Each meter has two of these insulating housings, 200,000 a year, and each guides a pair of wire clamps on a 1.6 mm circuit board. From the board's face midway between the clamps (x across, −y toward the wires, z up), the screw axes stand at x ±5.08; each clamp has a steel cage, 6.6 × 5.8 mm, rising 3.5 mm to a top at z 19.8, with a 4.6 × 3.5 mm wire opening centred at z 11.4 before it rises, an M3 screw whose 5.6 mm head spans z 26.2 to 28.6, and a brass tongue, 3.8 × 1 mm, entering from +y at z 13.2 to 14.2. Wires come through a case wall at y −7.7, the case's screwdriver tubes end at z 30.7, the screws must not fall out, and a 0.5 N m tightening torque has to reach the board without loading the solder. V-0 applies.

Torque and captive screws settle the shape. I mould the body in PA6 V0, tough enough for a cage that pushes on its walls.

Each clamp has a cell, 7.1 × 6.3 mm at the foot, open toward the board, so cage and screw go in from below. The roof has a 4.8 mm hole: the screwdriver passes, the 5.6 mm head does not.

Between the cells a keel ends in two 2 mm pegs, 10 mm apart, that enter the board. 0.5 N m puts 50 N on each, or 50 / 3.14 = 16 MPa of shear.

Snouts reach to y −7.2, just short of the case wall. Their funnels narrow from 5.4 × 4.6 mm to less than the cage's opening, so with the clamp fully open a wire cannot catch on its edge.

Slots of 4.0 × 1.1 mm in the back wall hold the tongues at their height. One slide forms the funnels, another the slots.

The part in CadQuery (millimetres):

```python
"""Terminal body."""

import cadquery as cq

SEAM = 19.3
WALL, RIB, PLAY = 1.3, 1.0, 0.1
EDGE = 0.3
DRAFT = 0.5
ENTRY_PITCH = 10.16
ENTRY_W = 5
ENTRY_H = 4.2
POWER_T = 1.6
POWER_Z = 8.4
POWER_TOP = POWER_Z + POWER_T
WIRE_Z = SEAM + ENTRY_H / 2
WIRE_H = 3.5
CLAMP_L = 12
HEAD_H = 2.4
BAR_W = 3.8
BAR_T = 1
CAGE_L = 5.8
MOUTH_Z = WIRE_Z - POWER_TOP
BAR_Z = MOUTH_Z + WIRE_H / 2
HEAD_Z = BAR_Z + BAR_T + CLAMP_L
CELL_W, CELL_L, CELL_H = 7.1, 6.3, HEAD_Z + HEAD_H + 0.3
TOWER_W, TOWER_L, TOWER_H, SNOUT_L, FUNNEL = 9, 8.7, CELL_H + WALL, 7.2, 10
KEEL_W, KEEL_H, KEEL_PEGS, KEEL_PEG_D = 2.6, 6, (-2.8, 7.2), 2  # the pegs pass the screwdriver's torque to the board
BLADE_D = 4.8
POLES = [(-ENTRY_PITCH / 2, 0), (ENTRY_PITCH / 2, 0)]


def terminal_funnels():
    """The mouths that lead a wire from the case's entries into the cages; they end smaller than the cages' opening."""
    return (
        cq.Workplane("XZ", origin=(0, -SNOUT_L, MOUTH_Z))
        .pushPoints(POLES)
        .rect(ENTRY_W + 0.4, ENTRY_H + 0.4)
        .extrude(CAGE_L / 2 - SNOUT_L, taper=FUNNEL)
    )


def terminal_cells():
    """The rooms for cages and screws, open toward the board."""
    return cq.Workplane("XY").pushPoints(POLES).rect(CELL_W, CELL_L).extrude(CELL_H, taper=DRAFT)


def terminal_slots():
    """The slots in the back wall that carry the terminals' tongues."""
    return (
        cq.Workplane("XZ", origin=(0, 0, BAR_Z + BAR_T / 2))
        .pushPoints(POLES)
        .rect(BAR_W + 2 * PLAY, BAR_T + PLAY)
        .extrude(-TOWER_L)
    )


front, rear = KEEL_PEGS

outline = (
    cq.Sketch()
    .push(POLES)
    .rect(TOWER_W, TOWER_L)
    .reset()
    .rect(ENTRY_PITCH, WALL)
    .clean()
)
towers = cq.Workplane("XY").placeSketch(outline).extrude(TOWER_H, taper=DRAFT)

snouts = (
    cq.Workplane("XZ", origin=(0, -CELL_L / 2, MOUTH_Z))
    .pushPoints(POLES)
    .rect(ENTRY_W + 0.4 + 2 * RIB, ENTRY_H + 0.4 + 2 * RIB)
    .extrude(SNOUT_L - CELL_L / 2, taper=1)
)

# keel between the poles, with its two pegs
keel = (
    cq.Workplane("XY")
    .center(0, (front + rear) / 2)
    .slot2D(rear - front + KEEL_W, KEEL_W, 90)
    .extrude(KEEL_H, taper=1)
)
pegs = (
    cq.Workplane("XY")
    .pushPoints([(0, front), (0, rear)])
    .circle(KEEL_PEG_D / 2)
    .extrude(-POWER_T - RIB)
    .faces("<Z")
    .edges()
    .chamfer(EDGE)
)

body = (
    towers.union(snouts)
    .union(keel)
    .union(pegs)
    .cut(terminal_cells())
    .cut(terminal_funnels())
    .cut(terminal_slots())
)

# the roof keeps the screws captive
result = (
    body.copyWorkplane(cq.Workplane("XY", origin=(0, 0, TOWER_H)))
    .pushPoints(POLES)
    .hole(BLADE_D)
)
```
